- Swings down from a robot's head, reaches into a pallet's fork opening and lifts it. Four hooks share a 35 kg pallet; two may have to carry it alone.
- Datum: the swing shaft's axis, with the hook hanging down.
- Shaft end: a 17 mm square, 9.5 mm long, with an M8 x 20 screw and a 30 mm washer, 2 mm thick.
- The pallet's end is 94 mm inward. Its deck's top is 239.5 mm below the axis, against the head's foam; the deck is up to 45 mm thick. The opening is clear to 120 mm below the deck's top.
- The hook must also press on the deck's end.
- A guard bar, 20 mm thick and centred 55 mm inward, then drops to 311.5 mm below the axis. It must pass between hook and pallet and lock the hook.
- The hook swings through an 18 mm slot.
- 800 a year.

Everything this hook must do lies in one plane, so it is a flat profile of 10 mm S355, laser-cut and zinc plated. At 10 mm it is just thicker than the shaft's 9.5 mm square, so that the washer can clamp the hook and not the shaft. It also keeps 4 mm on each side of the slot.

The 2 mm washer is too thin for that. The screw's 13 mm head presses on it inside the 17.3 mm square hole, and at about 3 kN, far less than a tight M8 screw pulls, it dishes onto the shaft's end. The hook can then rock 1° either way on its square, 6 mm at the toe. Before the hook is made, the washer must be changed to one 6 mm thick, of S355; the screw still has 13.5 mm of thread in the shaft.

The toe's top is 48 mm below the foam, which leaves 3 mm over the thickest deck. Fully closed, it reaches 165 mm inward; the deck's end stops the hook about 1.1° short of that, with the toe 65 mm under the deck.

Above the toe a jaw stands at 99 mm, so it meets the deck's end 5 mm before the hook is fully closed, and squeezes it. Behind the jaw a notch goes down to 315.5 mm. The guard bar drops into it with 4 mm to spare, and blocks the jaw from swinging out. The 29.5 mm left under the notch see most: 172 x 147 / (10 x 29.5² / 6) = 17 MPa with half the pallet at the tip.

The part in build123d (millimetres):

```python
"""Pallet hook, drawn from the shaft's axis with x inward and y down."""

import math
from collections import namedtuple
from build123d import *

HERE = Location()
LEAD = 0.8
PITCH = {3: 0.5, 4: 0.7, 5: 0.8, 6: 1, 8: 1.25, 10: 1.5, 12: 1.75, 16: 2, 20: 2.5, 24: 3}
Holes = namedtuple("Holes", "at spots d depth kind through pitch", defaults=("drill", False, None))
Seat = namedtuple("Seat", "at d depth above inner fit square", defaults=(0, 0, False, False))
MIDDLE = [(0, 0)]
NECK_L = 380
CROWN_T = 15
TUBE_H = 60
PILLAR_H = 45
PICKUP_H = 80
BEAM_Z = -NECK_L - CROWN_T - TUBE_H
PICKUP_Z = BEAM_Z - TUBE_H - PILLAR_H
FOAM_T = 8
GUARD_STROKE = 80
WING_T = 10
HOOK_X = 805
HOOK_RISE = 36.5
HOOK_L = 345
HOOK_TOE = 165
HOOK_T = 10
HOOK_SQUARE = 17
PALLET_L, JAW_SQUEEZE, JAW_W, JAW_DROP, THROAT = 1422, 5, 24, 8, 48  # drop and throat: from the foam to the jaw's and the toe's top
CUT = Mode.SUBTRACT
ON_PLANE = (Align.CENTER, Align.CENTER, Align.MIN)


def turned(points, at=HERE, mode=Mode.ADD):
    """Revolves (radius, z) or (radius, z, fillet) corners about the z axis of at."""
    revolve(at * (Plane.XZ * outline(points)), Axis(at), mode=mode)


def outline(points):
    """A polygon of (x, y) or (x, y, fillet) corners."""
    with BuildSketch(mode=Mode.PRIVATE) as sketch:
        with BuildLine():
            Polyline(*[p[:2] for p in points], close=True)
        make_face()
        for x, y, radius in (p for p in points if len(p) == 3):
            fillet(sketch.vertices().sort_by_distance((x, y, 0))[0], radius)
    return sketch.sketch


def slab(length, width, radius):
    with BuildSketch(mode=Mode.PRIVATE) as sketch:
        RectangleRounded(length, width, radius)
    return sketch.sketch


def prism(sketch, z0, z1, at=HERE, mode=Mode.ADD, taper=0):
    place = at * Pos(0, 0, z0)
    extrude(place * sketch, abs(z1 - z0), dir=Plane(place).z_dir * math.copysign(1, z1 - z0), taper=taper, mode=mode)


def rod(d, z0, z1, at=HERE, mode=Mode.ADD, spots=MIDDLE):
    with Locations(*[at * Pos(x, y, z0) for x, y in spots]):
        Cylinder(d / 2, z1 - z0, align=ON_PLANE, mode=mode)


def pitch_of(holes):
    return holes.pitch or PITCH[holes.d]


def cut_room(cut):
    """What a seat, or a row of holes, takes away."""
    r = cut.d / 2
    with BuildPart(mode=Mode.PRIVATE) as room:
        if isinstance(cut, Holes):
            rod(cut.d, -cut.depth, 0, cut.at, spots=cut.spots)
            if cut.kind == "tap" and not cut.through:
                rod(cut.d - pitch_of(cut), -cut.depth - 2 * pitch_of(cut), -cut.depth, cut.at, spots=cut.spots)
        elif cut.square:
            prism(slab(cut.d, cut.d, 26), -cut.depth, cut.above, cut.at)
        elif cut.fit:
            turned([(0, -cut.depth), (r, -cut.depth), (r, -LEAD), (r + LEAD, 0), (0, 0)], cut.at)
        else:
            rod(cut.d, -cut.depth, cut.above, cut.at)
    return room.part


def machine(cuts):
    """Takes a piece's seats, and then its holes, out of it."""
    for kind in (Seat, Holes):
        if rooms := [cut_room(cut) for cut in cuts.values() if isinstance(cut, kind)]:
            add(rooms, mode=CUT)


Plate = namedtuple("Plate", "flat t cuts", defaults=({},))


def holed(sketch, *holes):
    """Each of holes is a diameter or a sketch, and its spots."""
    with BuildSketch(mode=Mode.PRIVATE) as flat:
        add(sketch)
        for hole, spots in holes:
            with Locations(*spots):
                add(hole, mode=CUT) if isinstance(hole, Sketch) else Circle(hole / 2, mode=CUT)
    return flat.sketch


def pallet_hook():
    foam, jaw = BEAM_Z + WING_T + HOOK_RISE - PICKUP_Z + PICKUP_H + FOAM_T, HOOK_X - PALLET_L / 2 + JAW_SQUEEZE
    notch, toe = foam - FOAM_T + GUARD_STROKE + 4, foam + THROAT
    edge = [(-24, -24, 20), (24, -24, 20), (18, notch, 12), (jaw - JAW_W, notch, 5), (jaw - JAW_W, foam + JAW_DROP, 6), (jaw, foam + JAW_DROP, 3), (jaw, toe, 2),
            (HOOK_TOE, toe, 3), (HOOK_TOE, toe + 10, 4), (jaw + 8, toe + 27, 20), (jaw - 16, HOOK_L, 20), (-18, HOOK_L, 25)]
    return Plate(holed(outline(edge), (slab(HOOK_SQUARE + 0.3, HOOK_SQUARE + 0.3, 0.3), MIDDLE)), HOOK_T)


plate = pallet_hook()

with BuildPart() as part:
    prism(plate.flat, 0, plate.t)
    machine(plate.cuts)

result = part.part
```
